At its dock a cleaning robot takes on water through this port, 100,000 of which are built a year. Distances are radii from the robot's axis and heights from the floor, seen from outside. The robot's wall has an opening of 30 x 23 mm centred 55 mm high, and its inner face lies at radius 171.5 there. The port holds a soft seat, 8 mm across and 5 mm thick, 8 mm left of centre and 57 mm high, with its face at radius 172, where the dock's nozzle presses lightly. It also holds a pane of 11 x 6 mm, 7 mm right of centre and 55 mm high. A silicone hose, 2 mm bore, leads inward from the seat. A chassis rim 41 mm high stands behind, at radius 165 to 168.

The port is a shallow box that carries seat and pane and passes water through its back. PC-ABS bonds well and gives a glossy face from the mould.

A curved flange, 1.4 mm thick and 3 mm wider than the opening all round, is bonded to the inside of the wall, so its edge stays hidden. The back lies at radius 167, which puts the face of the 5 mm seat at 172.

Behind the seat stands a nipple, 2.9 mm across and 4 mm long, with a 1 mm bore; the 2 mm hose stretches over it and needs no clip. Recess, nipple and bore all run the same way, so two mould halves form them without slides. A shelf and an upright rib, both 1.2 mm thick, divide the recess, and a deeper slot lies under the shelf. Behind its flange the box stays above the chassis rim.

The part in OpenSCAD (millimetres):

```openscad
// Fill port.

$fn = 96;

RADIUS = 175;
HEIGHT = 79.8;
WALL = 3;
DRAFT = 0.6;
SKIRT = 8;
PORT_SIZE = [30, 23];
PORT_Z = 55;
PORT_BACK = 167;
SEAT_AT = [-8, 57];
PORT_SLOT = 4;
NIPPLE = 2.9;  // for silicone hose 2 x 3
NIPPLE_BORE = 1;
eps = 0.01;

function lean(height, draft = DRAFT) = abs(height) * tan(draft);

function rect(x0, x1, y0, y1, r = 0) = [x0, x1, y0, y1, r];

function centred(x, y, width, height, r = 0) =
    rect(x - width / 2, x + width / 2, y - height / 2, y + height / 2, r);

// Radius of the drafted side wall at height z, depth under its outside.
function wall_radius(z, depth = 0) = RADIUS - depth - lean(z - SKIRT);

// A boss or a cored hole: d across at z0, narrowing by its draft toward z1.
module peg(at, d, z0, z1, draft = DRAFT) {
    tip = d - 2 * lean(z1 - z0, draft);
    translate([at[0], at[1], min(z0, z1)])
        cylinder(h = abs(z1 - z0), d1 = z0 < z1 ? d : tip, d2 = z0 < z1 ? tip : d);
}

module disc(at, d, z0, z1) {
    peg(at, d, z0, z1, 0);
}

// The rounded outline extruded from z0 to z1, narrowing by its draft on the way.
module block(outline, z0, z1, inset = 0, draft = DRAFT) {
    r = outline[4];
    hull()
        for (x = [outline[0] + r, outline[1] - r], y = [outline[2] + r, outline[3] - r])
            peg([x, y], 2 * (r - inset), z0, z1, draft);
}

// An extrusion without draft, for low walls and bought parts.
module slab(outline, z0, z1, inset = 0) {
    block(outline, z0, z1, inset, 0);
}

// A sharp-cornered rib that rises from z0 to z1, narrowing by its draft.
module rib(outline, z0, z1) {
    width = outline[1] - outline[0];
    height = outline[3] - outline[2];
    narrowing = 2 * lean(z1 - z0);
    translate([(outline[0] + outline[1]) / 2, (outline[2] + outline[3]) / 2, z0])
        linear_extrude(height = z1 - z0, scale = [1 - narrowing / width, 1 - narrowing / height])
            square([width, height], center = true);
}

// A feature drawn in (y, z) and extruded along x.
module along_x() {
    rotate([90, 0, 90]) children();
}

module wall_cone(depth) {
    peg([0, 0], 2 * wall_radius(0, depth), 0, HEIGHT, $fn = 720);
}

module fill_port() {
    back = PORT_BACK;
    shelf = PORT_Z - 5;
    opening = centred(0, PORT_Z, PORT_SIZE[0], PORT_SIZE[1], 2);
    slot = rect(1.6 - PORT_SIZE[0] / 2, PORT_SIZE[0] / 2 - 1.6,
                PORT_Z - PORT_SIZE[1] / 2 + 0.4, shelf - 0.9, 1.5);

    difference() {
        union() {
            difference() {
                intersection() {
                    along_x() slab(opening, 160, 180, -3);
                    wall_cone(WALL);
                }
                wall_cone(WALL + 1.4);
            }
            difference() {
                along_x() {
                    block(opening, 170.4, back - 1.4, -1.4);
                    block(slot, back - 1.4 + eps, back - PORT_SLOT - 1.4, -1.4);
                }
            }
            along_x() peg(SEAT_AT, NIPPLE, back - 1.4 + eps, back - 5.4);
        }
        along_x() {
            block(opening, 176, back, -0.1);
            block(slot, back + eps, back - PORT_SLOT);
            disc(SEAT_AT, NIPPLE_BORE, back - 5.4 - eps, back + eps);
        }
    }
    along_x() {
        rib(rect(-2.6, -1.4, shelf, PORT_Z + 12), back - eps, 170.5);
        rib(centred(0, shelf, PORT_SIZE[0] + 0.6, 1.2), back - eps, 170.5);
    }
}

fill_port();
```
